- Seats the limit switch that senses whether a transformer's roof hatch is shut.
- The hatch has a square steel neck, 230 wide inside and 78 high, with a flange 24 thick on top. The flange's opening is 210 wide, so it overhangs the neck's inner face by 10 all round.
- The neck is a flameproof wall and may not be drilled.
- Switch: 50 long, 30 wide and 32 deep, upright, with its plunger on top. Its middle lies 33 below the shut lid, so its upper part stands within the flange's opening and must not touch the edge.
- Two M4 x 40 screws pass through its depth, side by side, 20 apart at mid-length, with 1.7 of washers under their heads.
- Plunger force: 5 N down. The transformer is jolted when dragged.
- Yearly need: 200.

The flange's overhang sets the thickness. A switch fixed straight to the neck would run into the flange, which stands 10 mm proud of it. A 12 mm pad brings the switch's back 2 mm clear of that edge.

The pad is sawn from S235 flat bar, 85 long and 40 high, and welded to the neck's inner face, so the flameproof wall isn't drilled.

It is welded in before the flange, with its upper edge flush with the top of the neck, so that the flange then lies on both. This sets the height: the two M4 threads are 9 mm below that edge, and with the flange's 24 mm that puts the middle of the switch 33 mm below the lid.

The threads go right through the pad. About 6.3 mm of each screw enters them, and the tips stop short of the neck. The switch can be changed from above, as there is no nut to reach behind.

The part in CadQuery (millimetres):

```python
"""Switch pad, drawn lying on its back: +X is up, toward the lid, and the origin is midway between the threads, on the face that takes the switch."""

import cadquery as cq

HATCH_T = 24
SWITCH_L = 50
SWITCH_HOLES = 20
SWITCH_OUT = 12
BRACKET_L = 85
BRACKET_W = 40
SWITCH_PAD_T = 12
SWITCH_PRESSED = 4
SWITCH_SET_BACK = SWITCH_L / 2 + SWITCH_OUT - SWITCH_PRESSED  # from a shut lid to the middle of its switch
SIDES = (-1, 1)

SWITCH_SCREWS = [(0, s * SWITCH_HOLES / 2) for s in SIDES]

# Lies on the hatch neck, under the flange
result = (
    cq.Workplane("XY")
    .center(SWITCH_SET_BACK - HATCH_T - BRACKET_W / 2, 0)
    .rect(BRACKET_W, BRACKET_L)
    .extrude(-SWITCH_PAD_T)
    .faces(">Z")
    .workplane(origin=(0, 0, 0))
    .pushPoints(SWITCH_SCREWS)
    .hole(4)
)
```
